A robot's pedestal is open underneath, where its shoulder motor is taken out, and needs a closing piece that keeps dirt and loose parts away from the motor; 1,500 a year are wanted. Measured from the shoulder axis, the opening is round in front at 86.8 mm radius, its sides close at 12° each toward a flat rear wall at x 155.8, and its rear corners have a radius of 10 mm. Four M4 threads face down at (−56, ±56) and (110, ±57), on seats 5 mm above the table, which the pedestal stands on, so nothing may hang below that level; the motor ends 40 mm up.

Only 5 mm lies between the seats and the table, and the screw heads must fit in it too. A 1.5 mm sheet with M4 button heads 2.2 mm high uses 3.7 mm and leaves 1.3 mm free.

The plate carries nothing, so 5052 is stiff enough at that thickness. It is laser cut flat and left bare, since it is out of sight and does not rust.

Its outline repeats the opening at a smaller size: 85.5 mm radius in front, the same 12° sides, and a rear edge at x 154. That leaves 1 to 2 mm all round, so the plate drops out freely when the motor has to be changed. Four 4.5 mm holes take the screws.

The part in CadQuery (millimetres):

```python
"""Floor plate."""

import math
import cadquery as cq

CLEAR = {3: 3.4, 4: 4.5, 5: 5.5, 6: 6.6, 8: 9}


def polar(radius, angle, centre=(0, 0)):
    return centre[0] + radius * math.cos(math.radians(angle)), centre[1] + radius * math.sin(math.radians(angle))


def both(v):
    return -v, v


def mirrored(points):
    return [(x, side) for x, y in points for side in both(y)]


PEDESTAL_R = 90
FLANK = 12
BASE_WALL, BASE_REAR, BASE_REAR_WALL = 4, 166, 12
FLOOR_SHEET = 1.5
FLOOR_SCREWS = mirrored([(-56, 56), (110, 57)])


def lean(height, angle):
    return height * math.tan(math.radians(angle))


def half_width(radius, x):
    return radius / math.cos(math.radians(FLANK)) - lean(x, FLANK)


def drop(radius, rear, corner):
    """The plate's outline: round in front, with flanks that close toward a flat rear."""
    half = half_width(radius, rear)
    return (
        cq.Sketch()
        .arc(polar(radius, 90 - FLANK), (-radius, 0), polar(radius, FLANK - 90))
        .segment((rear, -half))
        .segment((rear, half))
        .close()
        .assemble()
        .vertices(">X")
        .fillet(corner)
        .reset()
    )


def plate(outline, thickness, *holes):
    """A flat piece; each of holes is a diameter and its places."""
    flat = cq.Workplane("XY").placeSketch(outline).extrude(thickness)
    for d, points in holes:
        flat = flat.faces(">Z").workplane(origin=(0, 0, 0)).pushPoints(points).hole(d)
    return flat


result = plate(drop(PEDESTAL_R - BASE_WALL - 0.5, BASE_REAR - BASE_REAR_WALL, 10), FLOOR_SHEET, (CLEAR[4], FLOOR_SCREWS))
```
